If a hydrogen drone flies into something, its gas cylinder must not shoot forward. A yoke grips the cylinder's neck, and one stay on each side ties that yoke to a front arm socket.

Coordinates are from the aircraft's centre, x sideways and y negative toward the nose:

- Socket end: four M4 screws at (117.3, -185.2), (101.7, -194.2), (126.8, -201.6) and (111.2, -210.6), under a flat deck.
- Yoke end: two M3 screws at (27, -263) and (36, -263). The yoke's seat there will be set to the stay's underside. Its horns rise beside the neck, out to x = 22, and the stay must end short of them.
- The cylinder's shoulder lies between, at the same height: half an ellipse centred on (0, -188), 86.5 mm in half width and 62 mm long. Keep 3 mm clear.
- Load: 420 N toward the nose at the yoke screws, once, without letting go.
- 240 a year, left and right together.

Both ends can lie in one plane, so the stay is a flat plate, laser-cut from 2 mm 7075, deburred and anodised. Turned over, the same piece fits the other side.

It cannot run straight, because the cylinder's shoulder is in the way. It leaves the socket sideways and bends round the shoulder with about 4 mm to spare. The load therefore bends it in its own plane, where a plate is stiff. It is 12 mm wide at the yoke and grows to about 27 mm at the bend, following the moment. There, 420 N x 53 mm over a section modulus of 243 mm³ gives 92 MPa. The row of socket screws nearest the yoke sees about the same, against a yield near 500 MPa.

Both edges turn on 60 mm radii at the bend, so no sharp corner sits where the stress is highest.

The part in OpenSCAD (millimetres):

```openscad
// Neck stay.

$fn = 96;

M3_CLEAR = 3.4;
M4_CLEAR = 4.5;
SOCKET_R = 212;
BLOCK_L = 33;
SOCKET_SCREWS = [for (along = [7, 26], across = [-9, 9]) [along, across]];
YOKE_Y = -263;
YOKE_SCREWS = [27, 36];
STAY_T = 2;

function polar(radius, angle, across = 0) =
    [radius * cos(angle) - across * sin(angle), radius * sin(angle) + across * cos(angle)];

function xy(p) = [p[0], p[1]];
function unit(v) = v / norm(v);

// Points of the arc that rounds the corner between two neighbours.
function rounded(before, corner, after, radius, steps = 32) =
    let (
        u = unit(before - corner),
        v = unit(after - corner),
        half = acos(u * v) / 2,
        centre = corner + unit(u + v) * radius / sin(half),
        start = corner + u * radius / tan(half) - centre,
        from = atan2(start[1], start[0]),
        turn = -sign(cross(u, v)) * (180 - 2 * half)
    )
    [for (i = [0:steps]) centre + polar(radius, from + turn * i / steps)];

// A closed outline through [x, y, corner radius].
module outline(points) {
    n = len(points);
    polygon([
        for (i = [0:n - 1])
            each rounded(xy(points[(i + n - 1) % n]), xy(points[i]),
                         xy(points[(i + 1) % n]), points[i][2])
    ]);
}

STAY_SCREWS = [for (s = SOCKET_SCREWS) polar(SOCKET_R + s[0], 300, s[1])];

// From the lower screws of a front arm socket, round the cylinder's shoulder, to the yoke.
module neck_stay_sketch() {
    pad = [for (p = [[BLOCK_L - 1, 15], [1, 15], [1, -15]])
        concat(polar(SOCKET_R + p[0], 300, p[1]), [4])];

    difference() {
        outline(concat(pad, [
            [73, -238, 60],
            [YOKE_SCREWS[0] - 4.5, YOKE_Y + 6, 3],
            [YOKE_SCREWS[0] - 4.5, YOKE_Y - 6, 3],
            [80, YOKE_Y, 60]
        ]));
        for (p = STAY_SCREWS)
            translate(p) circle(d = M4_CLEAR);
        for (x = YOKE_SCREWS)
            translate([x, YOKE_Y]) circle(d = M3_CLEAR);
    }
}

linear_extrude(height = STAY_T) neck_stay_sketch();
```
